This cover hides the drive of a household water softener and carries its salt lid and control panel. Datum: middle of the rim's top face, y to the rear, z up.

- Rim: 378 x 517 mm, corners 55. Its hooks, 18 wide, catch outward at z 32, with finger pads up to z 46. Two face forward at x ±167, y −46; two face back at x ±110, y 255.
- Lid: fills all forward of y −47, and of y −22 between x ±152. Its knuckles grip 5 mm pins at x ±144 to ±152, y −34, z 94.
- Panel: lies on a plane leaning back 24° through y 52, z 180. It snaps into an opening 176 wide, from 48 below that point to 34 above.
- Drive: reaches z 190.
- Rear pipes and hose: x ±71, up to z 132.
- Cord bushing: 10 x 9 hole at x −92, z 43, with a groove for a wall of up to 2.1.

Damp, salty air. 60,000 a year.

The cover carries little beyond the lid, but it must look right and stand salty damp, so I mould it in ABS with a 3 mm wall. The sides lean inward as they rise, which gives the mould its draft.

Each hook gets an eye of 19.2 x 15.3 mm, so that its pad shows nearly flush and a finger can press it free. Slides form the eyes and the rear notch. The notch is 150 wide and 136 high with 12 mm corners, which leaves 4 mm beside the pipes and above the hose.

The front steps back between two shoulders. Their inner cheeks carry the 5 mm hinge pins, so the lid needs no separate rod. In the panel opening the two mould halves meet, so it needs no slide. Round the cord hole I thin the wall to 1.8 from outside, because the bushing can't grip 3. Its groove is 2.1 wide, which leaves its lugs about 0.3 of play to snap out behind the wall.

CAD program (FreeCAD, mm):

```python
"""Top cover. Heights run from the floor: the rim's top face, z 0 in the brief, lies at RIM_Z = 979 here."""

import math
import FreeCAD as App
import Part
from FreeCAD import Vector

WALL = 3
DRAFT = 0.6
RIM_Z = 979
HOOD = [(RIM_Z, 189, -258.5, 258.5, 55), (1030, 186.5, -249, 257, 55), (1100, 181, -218, 255.5, 55), (1230, 166, -100, 252, 55)]
SLOPE = [(-270, 1030, 8), (-148, 1048.5, 4), (-46, 1075.5, 0.6), (100, 1126, 0.4)]
CROWN = [(-120, 1235.5, 9), (179, 1204, 9), (275, 1126, 9)]
CROWN_R = 15
EDGE_R = 6
SPLIT_Y, TONGUE_Y, TONGUE_X, SPLIT_LEAN = -47, -22, 152, 2
HINGE_Y = -34
HINGE_Z = 1073
HINGE_D = 5
LATCHES = [(167, -46.2, 180), (-167, -46.2, 180), (110, 254.6, 0), (-110, 254.6, 0)]
LATCH_W = 18
LATCH_H = 32
LATCH_TIP = 14
NOTCH_W, NOTCH_Z = 150, 1115
CORD = (-92, 256, 1022)
CORD_HOLE = (10, 9)
TILT = 24
PANEL_DEEP = 38
PANEL = App.Placement(Vector(0, 17, 1174), App.Rotation(Vector(1, 0, 0), 90 - TILT))
OPENING_X = 88
OPENING_V = (-48, 34)


def slab(x0, x1, y0, y1, z0, z1):
    return Part.makeBox(x1 - x0, y1 - y0, z1 - z0, Vector(x0, y0, z0))


def prism(points, direction):
    return Part.Face(Part.makePolygon(points + points[:1])).extrude(direction)


def tapered(rows, inset=0):
    """A body through rounded outlines."""
    outlines = []
    for z, half, front, back, r in rows:
        r -= inset
        x = half - inset - r
        y0, y1 = front + inset + r, back - inset - r
        corners = [(x, y0, 270), (x, y1, 0), (-x, y1, 90), (-x, y0, 180)]
        arcs = [
            Part.makeCircle(r, Vector(cx, cy, z), Vector(0, 0, 1), a, a + 90)
            for cx, cy, a in corners
        ]
        edges = []
        for i, arc in enumerate(arcs):
            start = arcs[i - 1].Vertexes[-1].Point
            edges += [Part.LineSegment(start, arc.Vertexes[0].Point).toShape(), arc]
        outlines.append(Part.Wire(edges))
    return Part.makeLoft(outlines, True, False, False, 8)


def above(rows, inset, ruled):
    """All that lies above a crowned top."""
    sections = []
    for y, z, drop in rows:
        left, right = Vector(-200, y, z - drop), Vector(200, y, z - drop)
        arc = Part.Arc(left, Vector(0, y, z), right).toShape()
        sides = Part.makePolygon([right, Vector(200, y, 1300), Vector(-200, y, 1300), left])
        sections.append(Part.Wire([arc] + sides.Edges))
    air = Part.makeLoft(sections, True, ruled, False, 8)
    return air.translated(Vector(0, -0.2 * inset * ruled, -1.04 * inset))


def tops(body):
    """The faces that look up, lowest first."""
    def up(f):
        u0, u1, v0, v1 = f.ParameterRange
        return f.normalAt((u0 + u1) / 2, (v0 + v1) / 2).z

    return sorted([f for f in body.Faces if up(f) > 0.6], key=lambda f: f.CenterOfMass.z)


def skin(inset):
    """The shape that top cover and salt lid share."""
    seam = -PANEL_DEEP - inset
    before_seam = Part.makeBox(2000, 2000, 2000, Vector(-1000, -1000, seam))
    before_seam.Placement = PANEL

    def off_seam(e):
        return abs(PANEL.inverse().multVec(e.CenterOfMass).z - seam) > 0.1

    body = (
        tapered(HOOD, inset)
        .cut(above(CROWN, inset, True))
        .cut(above(SLOPE, inset, False).common(before_seam))
    )
    crease = max(tops(body)[-1].Edges, key=lambda e: e.CenterOfMass.y)
    body = body.makeFillet(30 - inset, [crease])
    rims = [e for f in tops(body)[1:] for e in f.Edges]
    outer = [e for e in rims if sum(e.isSame(other) for other in rims) == 1 and off_seam(e)]
    body = body.makeFillet(CROWN_R - inset, outer)
    edges = [e for e in tops(body)[0].Edges if off_seam(e)]
    return body.makeFillet(EDGE_R - inset, edges)


def lid_room(grow=0, tongue=0):
    """The front of the hood, which belongs to the lid: a shoulder on each side and a tongue between them."""
    def front(y, half):
        lean = math.tan(math.radians(SPLIT_LEAN))
        rows = [(z, half + (HINGE_Z - z) / 90, y + (z - HINGE_Z) * lean) for z in (960, 1100)]
        wires = [
            Part.makePolygon([
                Vector(-x, -300, z), Vector(x, -300, z), Vector(x, back, z), Vector(-x, back, z), Vector(-x, -300, z)
            ])
            for z, x, back in rows
        ]
        return Part.makeLoft(wires, True, True)
    return front(SPLIT_Y + grow, 250).fuse(front(TONGUE_Y + tongue, TONGUE_X + min(grow, 0)))


def latch_eye(y0=-2, y1=8):
    return slab(-LATCH_W / 2 - 0.6, LATCH_W / 2 + 0.6, y0, y1, LATCH_H - 0.3, LATCH_H + LATCH_TIP + 1)


def rear_notch():
    """The way out for pipes and drain hose."""
    r = 12
    y0, y1 = 250, 290
    narrow = (y1 - y0) * math.tan(math.radians(DRAFT))
    x, z = NOTCH_W / 2, NOTCH_Z - r
    bottom = 2 * RIM_Z - NOTCH_Z
    middle = prism(
        [
            Vector(r - x, y1, bottom),
            Vector(r - x, y1, NOTCH_Z),
            Vector(r - x, y0, NOTCH_Z - narrow),
            Vector(r - x, y0, bottom),
        ],
        Vector(2 * (x - r), 0, 0),
    )
    wide = prism(
        [Vector(-x, y1, z), Vector(x, y1, z), Vector(x - narrow, y0, z), Vector(narrow - x, y0, z)],
        Vector(0, 0, bottom - z),
    )
    corners = []
    for s in (-1, 1):
        points = [
            Vector(s * (x - r), y1, z),
            Vector(s * x, y1, z),
            Vector(s * (x - narrow), y0, z),
            Vector(s * (x - r), y0, z),
        ]
        face = Part.Face(Part.makePolygon(points + points[:1]))
        corners.append(face.revolve(points[0], Vector(0, -s, 0), 90))
    return middle.multiFuse([wide] + corners)


def cord_way():
    """A hole with two flats, in a wall thinned to what the bushing grips."""
    x, y, z = CORD
    r, flat = CORD_HOLE[0] / 2, CORD_HOLE[1] / 2
    w = math.sqrt(r ** 2 - flat ** 2)
    a, b = Vector(x + w, y, z - flat), Vector(x + w, y, z + flat)
    c, d = Vector(x - w, y, z + flat), Vector(x - w, y, z - flat)
    outline = Part.Wire([
        Part.Arc(a, Vector(x + r, y, z), b).toShape(),
        Part.LineSegment(b, c).toShape(),
        Part.Arc(c, Vector(x - r, y, z), d).toShape(),
        Part.LineSegment(d, a).toShape(),
    ])
    hole = Part.Face(outline).extrude(Vector(0, -2.2, 0))
    return hole.fuse(Part.makeCylinder(15 / 2, 40, Vector(*CORD), Vector(0, 1, 0)))


shoulders = lid_room(WALL, -60).cut(slab(-TONGUE_X + 1, TONGUE_X - 1, -300, 0, 950, 1110))
room = skin(WALL).cut(shoulders)
for s in (-1, 1):  # cheeks
    half_x, half_y, high = 2, (TONGUE_Y - 1 - SPLIT_Y) / 2, 22
    narrow = high * math.tan(math.radians(DRAFT))
    cheek = Part.makeWedge(
        narrow - half_x, 0, narrow - half_y, -half_y, -half_x,
        half_x - narrow, high, half_y - narrow, half_y, half_x,
    )
    cheek = cheek.rotated(Vector(0, 0, 0), Vector(1, 0, 0), 90).translated(
        Vector(s * (TONGUE_X + 1), (SPLIT_Y + TONGUE_Y - 1) / 2, HINGE_Z + 12 - high)
    )
    room = room.cut(cheek)

cover = skin(0).cut(room).cut(lid_room())

for s in (-1, 1):  # hinge pins
    pin = Part.makeCylinder(HINGE_D / 2, 9, Vector(s * (TONGUE_X - 8), HINGE_Y, HINGE_Z), Vector(s, 0, 0))
    cover = cover.fuse(pin)

opening = slab(-OPENING_X, OPENING_X, OPENING_V[0], OPENING_V[1], -PANEL_DEEP - WALL - 1, -PANEL_DEEP + 1)
opening.Placement = PANEL
cover = cover.cut(opening).cut(rear_notch()).cut(cord_way())

for x, y, turn in LATCHES:
    eye = latch_eye().rotated(Vector(0, 0, 0), Vector(0, 0, 1), turn)
    cover = cover.cut(eye.translated(Vector(x, y, RIM_Z)))

result = cover
Part.show(result)
```
